In the base of a mobile robot, a compression spring presses each drive wheel's swinging arm down, and this piece holds the spring's lower end in place on the arm. The spring is 26 mm outside, of 3.8 mm wire with closed and ground ends, and it pushes with 290 to 520 N while the arm swings 4° either way. It stands over a 6 mm hole, 12 mm deep, in a flat 28.7 mm long on the arm's 19.8 mm thick edge; a chassis wall stands 14.9 mm from the hole's axis. The robot works indoors on dusty floors, and 100 pieces are needed a year.

The spring has to stay centred while its bed tilts, and its coils are wider than the edge they stand on. A 26 mm flange carries the whole end coil and clears the chassis wall by 1.9 mm. It overhangs the 19.8 mm edge by 3.1 mm each side, so it is 3 mm thick.

Above it, an 18 mm spigot fits the spring's 18.4 mm bore. It is straight for 6 mm, past the end coil, then tapers to 15 mm over the next 3 mm so that the moving coils don't catch. Below, a 6.02 mm stud is pressed 8 mm into the hole, and the last 4 mm of the hole stay free.

All of it is round, so it is turned from free-cutting steel bar: spigot and flange first, the stud in a second chucking. Zinc plating keeps off rust.

The part in OpenSCAD (millimetres):

```openscad
// Spring seat.

$fn = 96;

PRESS = 0.02;
EDGE_BREAK = 0.3;  // on the cut edges that a hand meets
SPRING_D = 26;
SPRING_FLANGE = 3;  // the flange's thickness
SPRING_SPIGOT = [18, 6];  // the spigot's diameter and straight length
SPRING_STUD = [6, 8];  // the stud's diameter and length

// The flange that a spring bears on at z = 0, and the spigot in its end coils, which tapers up to the nose.
function spring_end_profile(nose) =
    let (flange_r = SPRING_D / 2, r = SPRING_SPIGOT[0] / 2, high = SPRING_SPIGOT[1])
    [
        [flange_r - EDGE_BREAK, -SPRING_FLANGE],
        [flange_r, -SPRING_FLANGE + EDGE_BREAK],
        [flange_r, -EDGE_BREAK],
        [flange_r - EDGE_BREAK, 0],
        [r, 0],
        [r, high],
        [r - 1.5, nose],
        [0, nose]
    ];

function spring_seat_profile() =
    let (r = (SPRING_STUD[0] + PRESS) / 2, low = -SPRING_FLANGE - SPRING_STUD[1], chamfer = 0.6)
    concat(
        [
            [0, low],
            [r - chamfer, low],
            [r, low + chamfer],
            [r, -SPRING_FLANGE]
        ],
        spring_end_profile(SPRING_SPIGOT[1] + 3)
    );

module seat() {
    rotate_extrude()
        polygon(spring_seat_profile());
}

seat();
```
